This is the lower leg's long member in a walking robot, between the knee block and the ankle block. Measured down from the knee axis, the knee block's socket opens at 40 mm and ends at 18 mm; the ankle block's opens at 357 mm and ends at 379 mm. Both are stiff blind bores of 22 H7 on one line, and 3.5 mm spring pins cross them fore and aft at 32 and 364 mm. Knee and ankle axes must stay parallel. When the foot hits its stop in the air, the blow may bend the lower end with 56 N m; the leg should otherwise be light, because it swings freely. Two a year, used indoors, with cables taped along the outside.

A light member that can be bent from any side wants to be a round tube. I take drawn 6061-T6 aluminium of 22.2 mm with a 1.5 mm wall and saw it to 361 mm, so that it reaches both socket floors.

Drawn tube varies too much in diameter for an H7 socket that can hardly close on it. The last 23 mm at each end is therefore turned to 21.97 mm, 1 mm longer than the socket is deep. The length between is only polished.

The turned section at the socket's mouth is the weak one. Its section modulus is about 434 mm³, so 56 N m gives 130 MPa, roughly half the alloy's yield strength.

The pin holes are drilled through tube and socket together, once knee and ankle have been set parallel. They lie 14 and 15 mm from the ends, inside the sockets and away from the mouths, where the bending is greatest.

The part in OpenSCAD (millimetres):

```openscad
// Shank tube. z = 0 is its knee end, 18 mm below the knee axis, and z runs down to the ankle.

$fn = 96;

SHANK = 390;
SLIP = 0.03;
LEAD_IN = 0.4;
SPRING_PIN = 3.5;
LEG_TUBE = 22.2;
LEG_WALL = 1.5;
// the stiff blind sockets are bored H7, and this much of each tube's end is turned to a slip fit in them
LEG_SOCKET = 22;
LEG_SEAT = 23;
SHANK_PIN_Z = -32;
ANKLE_PIN_Z = 26;
SHANK_SOCKET = -18;
ANKLE_SOCKET = 11;

length = SHANK + SHANK_SOCKET - ANKLE_SOCKET;
pins = [SHANK_SOCKET - SHANK_PIN_Z, SHANK + SHANK_SOCKET - ANKLE_PIN_Z];

// For a spring pin, fore and aft through a tube and its socket.
module pin_hole(z) {
    translate([0, 0, z])
        rotate([90, 0, 0])
            cylinder(d = SPRING_PIN, h = 2 * LEG_TUBE, center = true);
}

// The tube with both ends turned down to seats, and a chamfer on both ends.
module turned_tube() {
    seat = (LEG_SOCKET - SLIP) / 2;
    outer = LEG_TUBE / 2;
    bore = outer - LEG_WALL;

    rotate_extrude()
        polygon([
            [bore, 0],
            [seat - LEAD_IN, 0],
            [seat, LEAD_IN],
            [seat, LEG_SEAT],
            [outer, LEG_SEAT],
            [outer, length - LEG_SEAT],
            [seat, length - LEG_SEAT],
            [seat, length - LEAD_IN],
            [seat - LEAD_IN, length],
            [bore, length]
        ]);
}

difference() {
    turned_tube();
    for (z = pins)
        pin_hole(z);
}
```
